A robotic lawn mower needs the visible cover over its chassis, 100,000 a year. From the ground under the rear axle's middle (x rearward, y right, z up), its lower edge follows a seam at z 141 across the nose (between y -78 and 78), 127 (x -400), 145 (-222), 182 (-108) and 192 (-4), then 214 to the tail. Eight 4.2 mm screws come up at (-346, ±139, 146), (-262, ±165, 160), (-190, ±163, 168) and (20, ±54, 205), and reach 13 mm past those heights. A console up to 146 mm wide rises through it from x -377 to -41, each shoulder has a bonded lamp window, and a tail panel reaches z 224.5. Charging contacts, each with a plastic cap between it and the shell, hang on 2.9 mm screws at (18, ±73.5) and (61, ±62), z 213; a satellite antenna at (-10, 0) and (50, 0), z 230, looks up through it. It bears sun and hosing, and someone may lift the 104 N mower by it.

The antenna has to see the sky through this cover, which rules out metal, and years of sun point to ASA. At this volume it is one injection moulding with a 3 mm wall.

The flanks lean inward from seam to crease, so the shell comes off its core without slides. The mould parts along the lower seam, and a narrow flat at the widest place, y 205, takes the gate.

All screws go up into bosses on the inside, so none shows from above. Those for the 4.2 mm screws are 8.4 mm across at the tip. Where these bosses meet the skin, the wall round the hole is 2.9 to 3.2 mm thick, at the six bosses for the 2.9 mm screws it is 2 to 2.2 mm, and the usual limit is 0.6 x 3 = 1.8 mm. With plain feet, sink marks would show. So each of the fourteen has a groove round its foot, about 2 mm wide and 0.9 mm deep in the skin's inner face, and its hole runs just as deep, up to 2.1 mm below the outer face. Where the skin is level, the largest ball that fits into the plastic of a foot is then 3.3 mm across; with a plain foot and a hole that ends 3.5 mm below the face, it would be 4.1 mm. The outer face has a fine grain to hide what sink is left.

If the mower is lifted by one end, two screws carry 52 N each. The screw's point and the hole's lead-in take up 4 of the 13 mm. Over the 9 mm of full thread that is 52 / (π x 4.2 x 9) = 0.44 MPa. The groove leaves 2.1 mm of skin to pass the pull on. Taken as a flat plate, clamped at ten times the boss's radius, it bends at 1.74 x 52 / 2.1² = 21 MPa, under half of ASA's yield stress of about 45 MPa.

The console's opening leaves a 0.5 mm seam all round.

The model, in FreeCAD:

```python
"""Shell."""

import math
import FreeCAD as App
import Part
from FreeCAD import Vector

SIDES = (-1, 1)
SKIN_WALL = 3.0
SINK_WALL, GROOVE = 2.1, 2.2  # skin left over the screw holes and in the groove round each boss; the groove's width, measured from the boss's tip
GAP = 0.5  # seams between mouldings
BIG, SMALL = 4.2, 2.9  # thread-forming screws
PILOT = {BIG: 3.3, SMALL: 2.3}
BOSS = {BIG: 8.4, SMALL: 6.0}
CROWN = [(-421, 112), (-420, 130), (-418.5, 145), (-414, 158), (-406, 168), (-394, 178), (-377, 188), (-343, 205), (-300, 222),
         (-263, 234), (-215, 245), (-165, 253), (-100, 257), (-50, 255), (10, 249), (55, 242), (80, 237), (92, 234), (99, 228),
         (101.5, 218), (102.5, 204), (103, 190)]
CAMBER = 0.0009
FLANK = [((-434, 20, 130), (-423, 15, 176), 0.5), ((-422, 60, 130), (-410, 50, 174), 0.5), ((-412, 92, 129), (-396, 79, 171), 0.6),
         ((-400, 122, 127), (-381, 83, 179), 0.75), ((-382, 151, 127), (-361, 84, 189), 0.78), ((-357, 175, 127), (-340, 85, 199), 0.8),
         ((-325, 193, 130), (-312, 87, 211), 0.8), ((-275, 202, 138), (-268, 88, 226), 0.8), ((-222, 205, 145), (-222, 88, 237), 0.8),
         ((-183, 204, 150), (-190, 88, 242), 0.8), ((-160, 194, 155), (-172, 87, 245), 0.75), ((-143, 172, 166), (-158, 87, 247), 0.6),
         ((-126, 144, 176), (-146, 86, 248), 0.45), ((-108, 122, 182), (-132, 85, 249), 0.35), ((-78, 109, 184), (-100, 82, 251), 0.4),
         ((-10, 91, 190), (-10, 71, 247), 0.7), ((50, 75, 195), (50, 62, 239), 0.8), ((112, 58, 200), (112, 52, 228), 0.8)]
SEAM = [(-440, 126), (-400, 127), (-360, 128), (-325, 131), (-275, 138), (-222, 145), (-183, 150), (-160, 156), (-143, 166), (-126, 176), (-108, 182)]
NOTCH_X, NOTCH_Z, WAIST_Z = -4, 214, 192
SHELL_HALF = 205  # a narrow flat at the widest place takes the gate
NOSE_SEAM = [(78, 141), (104, 124)]  # (y, z): the seam rises across the nose
CONSOLE = [(-377, 66, 24), (-265, 73, 200), (-150, 70, 200), (-41, 59, 22)]  # corners (x, y, radius) of the right half
CONSOLE_Z = 225
INSERT = [(-335, 126, 2), (-255, 125, 300), (-181, 125, 2), (-195, 151, 6), (-322, 147, 8)]
RAIL = ((42, 77.5), -15)  # charging rail: middle of the flank (x, y), its angle in plan
LEDGE_Z = NOTCH_Z - 0.2  # top of the cap on each rail
CONTACT_TABS = (-22, 22)
CONTACT_SCREW_Y = -10
TAIL_X = 84
LID_Z = 160
SHELL_SCREWS = [(x, s * y, z) for s in SIDES for x, y, z in ((-346, 139, 146), (-262, 165, 160), (-190, 163, 168), (20, 54, 205))]
TAIL_ARCH = [(50, NOTCH_Z - GAP, 0), (47, 224.5, 6)]  # (y, z): the tail panel rises into the shell
ANTENNA, ANTENNA_Z = (20, 0), 230


def tan(degrees):
    return math.tan(math.radians(degrees))


def both(half):
    """Corners (x, y, radius) on the +y side, completed by their mirror images."""
    return [*half, *((c[0], -c[1], *c[2:]) for c in reversed(half) if c[1])]


def across(half):
    """Corners on the +x side of a sketch, completed by their mirror images."""
    return [*half, *((-c[0], *c[1:]) for c in reversed(half) if c[0])]


def shifted(corners, grow):
    """The same corners, moved outward by grow, with their radii."""
    if sum(a[0] * b[1] - b[0] * a[1] for a, b in zip(corners, corners[1:] + corners[:1])) < 0:
        corners = corners[::-1]
    points, out = [Vector(c[0], c[1], 0) for c in corners], []
    for k, corner in enumerate(corners):
        a = (points[k] - points[k - 1]).normalize()
        b = (points[(k + 1) % len(points)] - points[k]).normalize()
        p = points[k] + Vector(a.y + b.y, -a.x - b.x, 0) * (grow / (1 + a.dot(b)))
        radius = corner[2] if len(corner) > 2 else 0
        out.append((p, radius and max(radius + grow * math.copysign(1, a.cross(b).z), 0.2), a, b))
    return out


def outline(corners, grow=0.0, z=0.0):
    """A closed wire of lines and corner arcs."""
    stops, up = [], Vector(0, 0, z)
    for p, radius, a, b in shifted(list(corners), grow):
        half = math.acos(max(-1, min(1, a.dot(b)))) / 2
        reach = radius * math.tan(half)
        middle = p + (b - a).normalize() * (radius * (1 / math.cos(half) - 1)) + up if radius else None
        stops.append((p - a * reach + up, middle, p + b * reach + up))
    edges = []
    for (start, middle, end), following in zip(stops, stops[1:] + stops[:1]):
        if middle is not None:
            edges.append(Part.Arc(start, middle, end).toShape())
        edges.append(Part.makeLine(end, following[0]))
    return Part.Wire(edges)


def stack(corners, levels):
    """A solid through one outline at several (height, grow) levels."""
    return Part.makeLoft([outline(corners, grow, z) for z, grow in levels], True, True)


END = App.Placement(Vector(0, 0, 0), App.Rotation(Vector(1, 1, 1), 120))  # sketches in (y, z), heights along +x


def prism(corners, x0, x1, grow=0.0):
    """An extrusion along x of an outline in (y, z)."""
    body = Part.Face(outline(corners, grow, x0)).extrude(Vector(0, 0, x1 - x0))
    return body.transformed(END.toMatrix())


def mirrored(shape):
    return shape.mirror(Vector(0, 0, 0), Vector(0, 1, 0))


def chords(points):
    run = [0.0]
    for a, b in zip(points, points[1:]):
        run.append(run[-1] + (b - a).Length)
    return run


def spline(points, run=None):
    """An edge through the points, at the given parameters if any."""
    curve = Part.BSplineCurve()
    if run:
        curve.interpolate(Points=points, Parameters=run)
    else:
        curve.interpolate(Points=points)
    return curve.toShape()


def sampled(points, run, parts=2):
    """Points, tangents and parameters along a spline through the points."""
    curve = spline(points, run)
    marks = [a + (b - a) * k / parts for a, b in zip(run, run[1:]) for k in range(parts)] + run[-1:]
    return [curve.valueAt(u) for u in marks], [curve.tangentAt(u) for u in marks], marks


def crown(inset=0.0):
    """All that lies under the top surface, or under one so far inside it."""
    line = [Vector(x, 0, z) for x, z in CROWN]
    points, ways, run = sampled(line, chords(line))
    sections = []
    for y in (-215, 0, 215):
        depth = inset * math.hypot(1, 2 * CAMBER * y)
        row = [p + Vector(w.z, 0, -w.x) * depth
               + Vector(CAMBER * y * y * (p.x + 100) / -320 * abs(p.x + 100) / 320, y, -CAMBER * y * y)
               for p, w in zip(points, ways)]
        feet = [row[-1], Vector(row[-1].x, y, 60 - inset), Vector(row[0].x, y, 60 - inset), row[0]]
        sections.append(Part.Wire([spline(row, run), *(Part.makeLine(a, b) for a, b in zip(feet, feet[1:]))]))
    return Part.makeLoft(sections, True, False, False, 8)


def flank_point(station, t):
    """A point between seam (t = 0) and crease (t = 1)."""
    seam, crease, full = Vector(*station[0]), Vector(*station[1]), station[2]

    def blend(a, b):
        return 3 * a * t if t < 0 else 3 * a * t * (1 - t) ** 2 + 3 * b * t * t * (1 - t) + t ** 3

    inward, upward = blend((1 - full) / 3, 2 / 3 - 0.15 * full), blend(1 / 3, 2 / 3 + 0.1 * full)
    return seam + Vector((crease.x - seam.x) * inward, (crease.y - seam.y) * inward, (crease.z - seam.z) * upward)


def closed_ring(row, run):
    other = [Vector(p.x, -p.y, p.z) for p in row]
    return Part.Wire([spline(row, run), Part.makeLine(row[-1], other[-1]), spline(other, run), Part.makeLine(other[0], row[0])])


def flanks(inset=0.0):
    """All that lies between the two flanks of the shell, or so far inside them."""
    run = chords([flank_point(s, 0.35) for s in FLANK])
    rows = []
    for k in range(-1, 9):
        points, ways, marks = sampled([flank_point(s, k / 7) for s in FLANK], run)
        above = sampled([flank_point(s, k / 7 + 0.01) for s in FLANK], run)[0]
        rows.append([p - (q - p).cross(w).normalize() * inset for p, q, w in zip(points, above, ways)])
    rings = [closed_ring(row, marks) for row in rows]
    floor = closed_ring([Vector(p.x, p.y, 70 - inset) for p in rows[0]], marks)
    roof = closed_ring([Vector(p.x, p.y, 300 + inset) for p in rows[-1]], marks)
    walls = [Part.makeLoft(rings, False, False, False, 8),
             Part.makeLoft([floor, rings[0]], False, True),
             Part.makeLoft([rings[-1], roof], False, True)]
    hull = Part.Compound([Part.Face(floor), Part.Face(roof), *(f for w in walls for f in w.Faces)])
    hull.sewShape()
    solid = Part.Solid(hull.Shells[0])
    if not solid.isValid():
        solid.fix(1e-7, 1e-7, 1.0)
    return solid


def skin(inset=0.0):
    return crown(inset).common(flanks(inset)).Solids[0]


def under_seam():
    """All that lies below the seam between shell and chassis."""
    line = [Vector(x, -260, z) for x, z in SEAM]
    steps = [line[-1],
             *(Vector(x, -260, z) for x, z in ((NOTCH_X, WAIST_Z), (NOTCH_X + 3, NOTCH_Z), (160, NOTCH_Z), (160, 0), (SEAM[0][0], 0))),
             line[0]]
    profile = Part.Wire([spline(line), *(Part.makeLine(a, b) for a, b in zip(steps, steps[1:]))])
    body = Part.Face(profile).extrude(Vector(0, 520, 0))
    return body.fuse(prism(across([*NOSE_SEAM, (NOSE_SEAM[1][0], 100)]), SEAM[0][0], -396)).removeSplitter()


def boss(x, y, tip, root, screw):
    """A screw boss, thinnest at its tip."""
    r = BOSS[screw] / 2
    return Part.makeCone(r, r + (root - tip) * tan(0.5), root - tip, Vector(x, y, tip))


def pilot(x, y, mouth, floor, screw):
    """The drafted hole for a thread-forming screw, with its lead-in."""
    r = PILOT[screw] / 2
    profile = [(0, mouth), (r + 0.4, mouth), (r, mouth + 0.5), (r, mouth + 2), (r - (floor - mouth - 2) * tan(0.6), floor), (0, floor), (0, mouth)]
    face = Part.Face(Part.makePolygon([Vector(u, 0, z) for u, z in profile]))
    return face.revolve(Vector(0, 0, 0), Vector(0, 0, 1), 360).translated(Vector(x, y, 0))


def console_block():
    return stack(both(CONSOLE), [(z, GAP + (CONSOLE_Z - z) * tan(1.5)) for z in (LID_Z + 1, 280)])


def insert_block():
    return stack(INSERT, [(150, 0.7), (240, -0.7)])


def rail_place(side):
    """The charging rail's frame: x along the flank, y outward."""
    (x, y), angle = RAIL
    return App.Placement(Vector(x, side * y, 0), App.Rotation(Vector(0, 0, 1), angle if side > 0 else 180 - angle))


CONTACT_SCREWS = [tuple(rail_place(s).multVec(Vector(u, CONTACT_SCREW_Y, 0)))[:2] for s in SIDES for u in CONTACT_TABS]
ANTENNA_SCREWS = [(ANTENNA[0] + s * 30, 0) for s in SIDES]


def tail_arch():
    """The opening in the shell's rear face."""
    return prism(across([(TAIL_ARCH[0][0] + 1, NOTCH_Z - 5), TAIL_ARCH[1]]), TAIL_X + 4, 130, GAP)


def within(body, tools):
    """The parts of the tools that lie inside the body."""
    return [s for tool in tools for s in body.common(tool).Solids]


shell = skin().cut(skin(SKIN_WALL))
shell = shell.cut(under_seam())
shell = shell.common(Part.makeBox(560, 2 * SHELL_HALF, 180, Vector(-440, -SHELL_HALF, 100)))
shell = shell.cut([console_block(), insert_block(), mirrored(insert_block()), tail_arch()])

seats = [(x, y, z, BIG) for x, y, z in SHELL_SCREWS]
seats += [(x, y, LEDGE_Z - 0.8, SMALL) for x, y in CONTACT_SCREWS]
seats += [(x, y, ANTENNA_Z, SMALL) for x, y in ANTENNA_SCREWS]

# Grooves round the bosses' feet, and holes just as deep, keep sink marks small; a fine grain on the outer face hides the rest
sink = skin(SINK_WALL)
grooves = [Part.makeCylinder(BOSS[screw] / 2 + GROOVE, 262 - z, Vector(x, y, z)) for x, y, z, screw in seats]
shell = shell.cut(within(sink, grooves))
bosses = [boss(x, y, z, 262, screw) for x, y, z, screw in seats]
shell = shell.fuse(within(skin(SKIN_WALL / 2), bosses)).removeSplitter()
pilots = [pilot(x, y, z, z + 12 * PILOT[screw], screw) for x, y, z, screw in seats]
shell = shell.cut(within(sink, pilots))

result = shell
Part.show(result)
```
